One of three check flaps closes the right side of a pool cleaner's nozzle, seen from outside; 40,000 a year. From the mouth's centre, on its face, the seat is an arc of 31.3 mm radius with flats 24.4 mm out at 210°, 270° and 330°. This flap hinges along the 330° flat, 27.6 mm out and 2.2 mm behind the face, in two claws for 2 mm pins, 5.3 to 8.3 mm each side of the hinge's middle. A closing spring, 2.4 mm inside, occupies 8.6 to 13 mm toward the upper end. The jet swings the flap 80°, until its outer edge lands on a step beside the claws, 2.8 mm behind the face, and 0.043 bar of suction shuts it. Its neighbours are a mirrored flap across the vertical centre line and a lower one with a 7 mm radius tip centred 8.5 mm below the middle, its flanks spreading to 30 mm width at 28.6 mm down.

The outline follows from the seat and the two neighbouring flaps. I lap the round seat by 0.8 mm and leave 0.7 mm between flaps, enough to swing without touching and small enough to leak little.

The plate is 1.8 mm thick, injection moulded in ASA, with its outer edge bevelled. It lies on the mouth's face, so suction presses it onto the seat and not onto the pins.

A knuckle 3 mm across and 10 mm long fits between the claws and joins the plate through a solid heel. The plate runs on 1 mm past the hinge's axis: the spring's moving leg pushes on that edge, 12.8 mm from the hinge's middle and clear of the heel, and the same edge lands on the step when the flap is open. The pins are moulded on at 2 mm, so there is no separate hinge pin to corrode or lose. The lower one ends with its claw at 8.3 mm; the upper runs on to 13.5 mm and carries the spring's coil. Both tips are chamfered.

The model, in CadQuery:

```python
"""Right flap. The origin is the middle of its hinge, not the mouth's centre: X runs along the hinge to its upper end, Y toward the mouth's middle, Z out of the mouth."""

import math
import cadquery as cq

FINE_DRAFT = 0.6
FLAP_R, FLAP_EDGE, FLAP_T, FLAP_GAP, TONGUE_R, TONGUE_Y, TONGUE_W = 32.1, 28.6, 1.8, 0.7, 7, -8.5, 30
FLAP_HINGE = 27.6
FLAP_SINK = 2.2
KNUCKLE_R = 1.5
KNUCKLE_L = 10
TRUNNION_D = 2
CLAW_X1 = 8.3
POST_X = 13.5
FLAP_ANGLE = 330  # where the hinge lies


def polar(radius, angle, y=0.0):
    """A point on a circle whose centre is at (0, y); the angle is in radians."""
    return radius * math.cos(angle), y + radius * math.sin(angle)


def trunnion(end):
    """A cone that narrows along X from the knuckle to its chamfered end."""
    start, draft = KNUCKLE_L / 2, math.radians(FINE_DRAFT)
    end_r = TRUNNION_D / 2 - (end - start) * math.tan(draft)
    return (
        cq.Workplane("XY")
        .polyline([
            (start, 0),
            (end, 0),
            (end, end_r - 0.3),
            (end - 0.3 * math.cos(draft), end_r + 0.3 * math.sin(draft)),
            (start, TRUNNION_D / 2),
        ])
        .close()
        .revolve(360, (0, 0, 0), (1, 0, 0))
    )


# The mouth's plane, seen from the hinge: x along the hinge, y toward the middle
turn = math.radians(FLAP_ANGLE + 90)
mouth = cq.Plane(origin=(0, FLAP_HINGE, FLAP_SINK), xDir=(math.cos(turn), -math.sin(turn), 0), normal=(0, 0, 1))

# The bottom flap's outline, with its gap: a round tip on flanks that run to the mouth's lower corners
tip = TONGUE_R + FLAP_GAP
foot_x, foot_y = TONGUE_W / 2 + FLAP_GAP, -FLAP_EDGE
reach_x, reach_y = foot_x, foot_y - TONGUE_Y
flank = math.atan2(reach_y, reach_x) + math.acos(tip / math.hypot(reach_x, reach_y))
flank_x, flank_y = polar(tip, flank, TONGUE_Y)

# The wing's corners: round above, flats below
side_x = FLAP_GAP / 2
bottom_y = 1 - FLAP_EDGE
bottom_x = flank_x + (foot_x - flank_x) * (bottom_y - flank_y) / (foot_y - flank_y)
tip_start = math.acos(side_x / tip)
corner = math.asin(bottom_y / FLAP_R)
flat_half = math.acos(FLAP_EDGE / FLAP_R)
flat_low = math.radians(FLAP_ANGLE - 360) - flat_half
flat_high = math.radians(FLAP_ANGLE - 360) + flat_half
top = math.acos(side_x / FLAP_R)

# A plate with a bevelled edge
plate = (
    cq.Workplane(mouth)
    .moveTo(*polar(tip, tip_start, TONGUE_Y))
    .threePointArc(polar(tip, (tip_start + flank) / 2, TONGUE_Y), (flank_x, flank_y))
    .lineTo(bottom_x, bottom_y)
    .lineTo(*polar(FLAP_R, corner))
    .threePointArc(polar(FLAP_R, (corner + flat_low) / 2), polar(FLAP_R, flat_low))
    .lineTo(*polar(FLAP_R, flat_high))
    .threePointArc(polar(FLAP_R, (flat_high + top) / 2), polar(FLAP_R, top))
    .close()
    .extrude(FLAP_T - 0.8)
    .faces(">Z")
    .wires()
    .toPending()
    .extrude(0.8, taper=40)
)

# The knuckle, and the web that joins it to the plate
knuckle = cq.Workplane("YZ").circle(KNUCKLE_R).extrude(KNUCKLE_L / 2, both=True)
web = (
    cq.Workplane("YZ")
    .polyline([(-KNUCKLE_R, 0), (KNUCKLE_R, 0), (KNUCKLE_R, FLAP_SINK + 0.3), (-0.9, FLAP_SINK + 0.3), (-0.9, FLAP_SINK)])
    .close()
    .extrude(KNUCKLE_L / 2, both=True)
)

# Two trunnions; the longer is the spring's post
result = (
    plate
    .union(knuckle.union(web))
    .union(trunnion(POST_X))
    .union(trunnion(CLAW_X1).mirror("YZ"))
)
```
